We need the long member under one guide rail of a robot floor track, 120 a year. Measure x inward from its outer face, y from the bed's near end, z up from its top face.

- End flanges close it at y = 25 and 5,175.
- Six cross members, 200 wide, carry it at z = -200, from y = 275 at 900 pitch. Gussets 100 mm either side of each are welded to the outer face, up to z = -135.
- A welded strip for the rail, 80 wide, lies on top, centred at x = 73.
- A strip for the rack is welded to the outer face, z = -45 to -10.
- Six cover supports need M8 threads on top at x = 140, 30 either side of y = 920, 1,840, 2,450, 3,060, 3,670 and 4,280.
- An earth lead needs M6 in the outer face at y = 1,900, z = -160.

A moving 27 kN bears on the rail. It may sag 0.1 mm between cross members. Expect coolant mist.

Stiffness between cross members decides the section. A 200 x 200 x 8 box with rounded corners has 36 million mm⁴, so 27 kN in the middle of 900 mm sags it 27,000 x 900³ / (48 x 210,000 x 36 million) = 0.05 mm, half of what is allowed.

The rail lies 27 mm outside the box's centre and twists it with 27 kN x 27 mm = 0.73 kN m. A closed section takes that well, where an open one would roll. The flat sides also give both strips a face to be welded to.

It is S235 hollow section, sawn to 5,150 mm. Nothing on it is milled, because the strips carry the accurate faces. The twelve M8 holes and the M6 for the earth lead go straight through the 8 mm wall, which gives M8 about six turns of thread. They are tapped in the welded bed, so that welding can't pull them out of place.

The model, in FreeCAD:

```python
"""Drive side beam.

x runs outward and z up from the middle of the section, so the outer face is at x = 100 and the top at z = 100; y counts from the bed's near end.
"""

import FreeCAD as App
import Part
from FreeCAD import Vector

BED_L = 5200
BEAM, BEAM_WALL, BEAM_R = 200, 8, 16
BEAM_X, BEAM_Z = 345, 220
FLANGE_T = 25
EARTH_Y, EARTH_Z = 1900, 160  # the earth lead's thread; its height, like BEAM_Z, is from the floor
SUPPORT_YS = (920, 1840, 2450, 3060, 3670, 4280)
SUPPORT_HALF = 275
SUPPORT_FOOT = 52
X, Y, Z = Vector(1, 0, 0), Vector(0, 1, 0), Vector(0, 0, 1)


def tap(d, at, out, depth):
    """A through thread's hole, with its mouth at the point and out pointing away from the metal."""
    return Part.makeCylinder(d / 2, depth + 2, at + out, -out)


BEAM_L = BED_L - 2 * FLANGE_T
SUPPORT_SCREW_X = SUPPORT_HALF + SUPPORT_FOOT / 2 + 4


def rounded_bar(size, r):
    """A square bar along the beam, with its long edges rounded."""
    bar = Part.makeBox(size, BEAM_L, size, Vector(-size / 2, FLANGE_T, -size / 2))
    return bar.makeFillet(r, [e for e in bar.Edges if abs(e.Length - BEAM_L) < 1e-6])


beam = rounded_bar(BEAM, BEAM_R).cut(rounded_bar(BEAM - 2 * BEAM_WALL, BEAM_R - BEAM_WALL))

holes = [tap(8, Vector(SUPPORT_SCREW_X - BEAM_X, y + dy, BEAM / 2), Z, BEAM_WALL) for y in SUPPORT_YS for dy in (-30, 30)]
holes.append(tap(6, Vector(BEAM / 2, EARTH_Y, EARTH_Z - BEAM_Z), X, BEAM_WALL))

result = beam.cut(holes)
Part.show(result)
```
